Inside a robot's wrist, a cross shaft has to turn the tool flange through a right-angle bevel pair. Please design that shaft with its 22-tooth bevel end. The mate has 38 teeth of module 2, straight, and the two are lapped together.

All distances run along the shaft from the point where both axes cross.
- The bevel end sits in a 50 mm bore whose floor is at 31.5 mm; beyond it the hollow flange turns.
- Two angular contact bearings, 17 × 40 × 12, have their inner rings at 42 to 54 and 57 to 69. A 0.5 mm shim goes in front of the first, and another between the second and the driving gear.
- A driving gear with a 16 mm bore and a 5 mm keyway fills 69.5 to 85. It must slide on by hand, and an end screw clamps it, the bearings and their spacer together.

Torque is 13 N m rated and 32 N m at peak, at up to 180 rpm, in oil. Yearly need: 1,200.

Shaft and teeth are one piece, because a separate pinion would need its own key in the few millimetres before the first bearing.

The bore's floor limits the teeth: they start at 32.0 mm, 0.5 mm clear, and are only 6.1 mm long. At a mean radius of 20.5 mm they carry 32/0.0205 = 1,560 N at peak, about 400 MPa at the root, and 160 MPa at rated torque. So the teeth are low, with an addendum of 1.6 mm, and the steel is case-hardened 16MnCr5. The blank is turned, teeth and keyseat are milled, and the seats are ground. The head is 46.8 mm across and fits the 50 mm bore.

A 22 mm collar ends at 41.5 mm and takes the front shim and the bearings' thrust. The 17 mm journal follows, then a seat of 15.99 mm, on which the 16 mm gear slides by hand. The shaft ends at 84.8 mm, 0.2 short of the gear, so the M6 end screw clamps the stack and not the shaft.

Beside the collar the journal has a relief, 2 mm wide and 0.2 mm deep. Without it, a grinding wheel would leave a fillet of some 0.2 mm in that corner, and the front shim, which fits the journal closely, would sit on that and not flat on the collar. The relief is turned with a tool radius of 0.2 mm at most, so that its own fillet doesn't rise above the journal. It takes 1.5 mm from the first bearing's seat, and 10.5 of 12 mm remain.

The model, in FreeCAD:

```python
"""Bevel pinion."""

import FreeCAD as App
import Part
from FreeCAD import Vector
from math import acos, cos, degrees, hypot, radians, sin, tan

X, Y, Z = Vector(1, 0, 0), Vector(0, 1, 0), Vector(0, 0, 1)
ORIGIN = Vector(0, 0, 0)
FINE_GRIP = 0.008
BEVEL_MODULE, BEVEL_TEETH, BEVEL_TOE, BEVEL_ADDENDUM, BEVEL_DEDENDUM, BEVEL_PLAY = 2, (22, 38), 0.86, 1.6, 2.2, 0.06
SHIM = 0.5
PITCH = {3: 0.5, 4: 0.7, 5: 0.8, 6: 1, 8: 1.25, 10: 1.5, 12: 1.75, 16: 2}
KEY_RISE = {3: 1.2, 4: 1.5, 5: 2, 6: 2.5}  # DIN 6885: height over the shaft
CROSS_BEARING = (17, 40, 12)


def polar(radius, angle):
    return radius * cos(radians(angle)), radius * sin(radians(angle))


def turned(profile):
    """A profile of (radius, z), revolved about z."""
    points = [Vector(r, 0, z) for r, z in profile]
    return Part.Face(Part.makePolygon(points + points[:1])).revolve(ORIGIN, Z, 360)


def half_gap(module, teeth, r, play):
    """Half the angle of the gap between 20 degree involute teeth at radius r."""
    pitch = module * teeth / 2
    base = pitch * cos(radians(20))
    involute = lambda at: degrees(tan(acos(base / at)) - acos(base / at))
    return 90 / teeth + degrees(play / 2 / pitch) - involute(pitch) + involute(max(r, base))


CROSS_BEARINGS_Z, CROSS_SHAFT_END = (42, 57), 85  # back to back; the spacer between the inner rings is ground to give their preload


def keyseat(d, key, length, z):
    depth = key - KEY_RISE[key]
    box = Part.makeBox(depth + 0.5, key, length, Vector(d / 2 - depth, -key / 2, z - length / 2))
    corners = [e for e in box.Edges if e.BoundBox.XLength > depth]
    return box.makeFillet(key / 2 - 0.01, corners)


def tapped(z, m, depth):
    """A tapped hole down from z, with its pilot hole."""
    pilot, deep = round(m - PITCH[m] + 0.01, 1), depth + 2 * PITCH[m]
    return turned([(0, z), (m / 2, z), (m / 2, z - depth), (pilot / 2, z - depth), (pilot / 2, z - deep),
                   (0, z - deep - pilot / 2 / tan(radians(59)))])


CROSS_SEAT, CROSS_SEAT_PLAY, CROSS_KEY, CROSS_KEY_LENGTH, CROSS_COLLAR = 16, 0.01, 5, 14, 22
CROSS_SEAT_Z = CROSS_BEARINGS_Z[1] + CROSS_BEARING[2]
CROSS_KEY_Z = (CROSS_SEAT_Z + CROSS_SHAFT_END) / 2 - 0.2
CROSS_RELIEF = (2, 0.2)  # width and depth; the grinding wheel runs out in it, and the shim lies flat on the collar


def heel(u, v):
    """A point on the plane of the back cone at a gap, with u up the teeth from the pitch point."""
    teeth, mate = BEVEL_TEETH
    pitch = Vector(teeth, 0, mate) * (BEVEL_MODULE / 2)
    up = Y.cross(pitch).normalize()
    return pitch + up * u + Y * v


def gap():
    """Points up one flank of the gap at the heel, from the middle of its root; the other flank is their mirror image."""
    teeth = BEVEL_TEETH[0] * hypot(*BEVEL_TEETH) / BEVEL_TEETH[1]
    pitch = BEVEL_MODULE * teeth / 2
    low, tip = max(pitch - BEVEL_ADDENDUM, pitch * cos(radians(20))), pitch + BEVEL_ADDENDUM + 0.2
    radii = [low + (tip - low) * (k / 8) ** 1.3 for k in range(9)]
    flank = [polar(r, half_gap(BEVEL_MODULE, teeth, r, BEVEL_PLAY / 2)) for r in radii]
    return [heel(u - pitch, v) for u, v in [(pitch - BEVEL_DEDENDUM, 0), *flank]]


def tips():
    """Outside diameter, and the cone of the tips: z of the toe, its fall and its length."""
    tip = heel(BEVEL_ADDENDUM, 0)
    return round(2 * tip.x, 1), tuple(round(size, 1) for size in (BEVEL_TOE * tip.z, (1 - BEVEL_TOE) * tip.x, (1 - BEVEL_TOE) * tip.z))


def gap_wire(share):
    """The outline of a gap, scaled about the apex."""
    root, *flank = [p * share for p in gap()]
    other = [Vector(p.x, -p.y, p.z) for p in flank]
    top = heel(2 * BEVEL_ADDENDUM, 0) * share
    up, down = Part.BSplineCurve(), Part.BSplineCurve()
    up.interpolate(flank)
    down.interpolate(other[::-1])
    return Part.Wire([
        up.toShape(),
        Part.LineSegment(flank[-1], top).toShape(),
        Part.LineSegment(top, other[-1]).toShape(),
        down.toShape(),
        Part.Arc(other[0], root, flank[0]).toShape(),
    ])


def bevel_teeth(blank):
    cutter = Part.makeLoft([gap_wire(share) for share in (BEVEL_TOE - 0.1, 1.1)], True, True)
    teeth = BEVEL_TEETH[0]
    return blank.cut([cutter.rotated(ORIGIN, Z, 360 * k / teeth) for k in range(teeth)])


def bevel_pinion_blank():
    (d, (toe, fall, length)), shoulder = tips(), CROSS_BEARINGS_Z[0] - SHIM
    back = toe + length + 2.4
    journal, (wide, deep) = CROSS_BEARING[0] + FINE_GRIP, CROSS_RELIEF
    r, collar, neck, seat = journal / 2, CROSS_COLLAR / 2, journal / 2 - deep, (CROSS_SEAT - CROSS_SEAT_PLAY) / 2
    step, end, edge = CROSS_SEAT_Z - 0.4, CROSS_SHAFT_END - 0.2, 0.3
    return turned([
        (0, toe), (d / 2 - fall, toe), (d / 2, toe + length),
        (d / 2, back - 2.2), (d / 2 - 3.8, back),
        (collar, back), (collar, shoulder - edge), (collar - edge, shoulder),
        (neck, shoulder), (neck, shoulder + wide),
        (r, shoulder + wide), (r, step - 0.15), (r - 0.15, step),
        (seat, step), (seat, end - edge), (seat - edge, end), (0, end),
    ])


blank = bevel_teeth(bevel_pinion_blank())
cuts = [
    keyseat(CROSS_SEAT, CROSS_KEY, CROSS_KEY_LENGTH, CROSS_KEY_Z),
    tapped(CROSS_SHAFT_END + 2 - 2.2, 6, 12 - 2.2 + 1.5 * PITCH[6]),
]

result = blank.cut(cuts)
Part.show(result)
```
